A small inductive sensor tells the machine that the spindle's release piston is home. I need the block that holds it, 300 a year.

Measure from the spindle axis and from the top of the cylinder's lid. The sensor has an M5 x 0.5 thread, 23.5 long from its face, and a lock nut 7 across flats and 2.7 thick. It lies radially, 8 above the lid, and its face must stand 11.5 from the axis, 0.5 off the rod. It has to be adjustable along its length and then locked.

On the way in it passes through a round boss on the lid, 44 across, by a 5.5 hole. The lid has two M3 threads, 29 from the axis and 8 either side of the sensor's line. A rubber bellows, 47 across at its cuff, starts 16 above the lid.

The only load is the pull of the sensor's thin cable and the tightening of its nut. Expect fine dust.

The sensor's own thread can do the adjusting, so the block is tapped M5 x 0.5 right through, 8 above its base. Turning the sensor sets the 0.5 gap, and the nut locks it against the outer face. The sensor's thread ends 35 from the axis, 11.5 + 23.5. A block 12 thick would end there too and leave the nut, 2.7 thick, no thread at all. So the outer face lies at 31.8: the nut ends at 34.5, with 0.5 of thread to spare. That is enough even with the sensor turned in until it touches the rod.

The block is 8.8 thick, 26 wide and 15 high. Its inner face is 23 from the axis, 1 mm clear of the boss, and its top stays 1 mm under the bellows.

Two M3 screws go down through it, 16 apart. Counterbores 6 across would reach out to 32 and break through the outer face, so the heads sit on open shoulders, 10 above the base, either side of a ridge 10 wide. The heads, 5.5 across, reach out to 31.75 and leave the outer face free for the nut's spanner. There is at least 2.5 mm of metal between the shoulders and the sensor's thread.

With hardly any load, 6061-T6 is strong enough. The block is milled from bar, drilled from two sides and anodised, and at 300 a year it needs no tool of its own.

The part in CadQuery (millimetres):

```python
"""Sensor block. Heights count from the spindle's nose face, 442 below the lid's top."""

import cadquery as cq

LID_TOP = 442
BLOCK, BLOCK_X, BLOCK_SENSOR_Z = (8.8, 26, 15), -27.4, 450  # outer face at -31.8, so that the lock nut finds thread
BLOCK_SCREWS = [(-29, y) for y in (-8, 8)]
SHOULDER_Z, RIDGE_W = 452, 10

block = (
    cq.Workplane("XY", origin=(BLOCK_X, 0, LID_TOP))
    .box(*BLOCK, centered=(True, True, False))
    .edges("|Z")
    .fillet(1)
)

# open shoulders for the screws' heads
block = (
    block.faces(">Z")
    .workplane(origin=(0, 0, 0))
    .pushPoints([(BLOCK_X, s * (RIDGE_W + BLOCK[1]) / 2) for s in (-1, 1)])
    .rect(2 * BLOCK[0], BLOCK[1])
    .cutBlind(SHOULDER_Z - LID_TOP - BLOCK[2])
)

# screws
block = (
    block.faces(">Z")
    .workplane(origin=(0, 0, 0))
    .pushPoints(BLOCK_SCREWS)
    .hole(3.4)
)

# sensor
block = block.faces("<X").workplane(origin=(0, 0, BLOCK_SENSOR_Z)).hole(5)

result = block
```
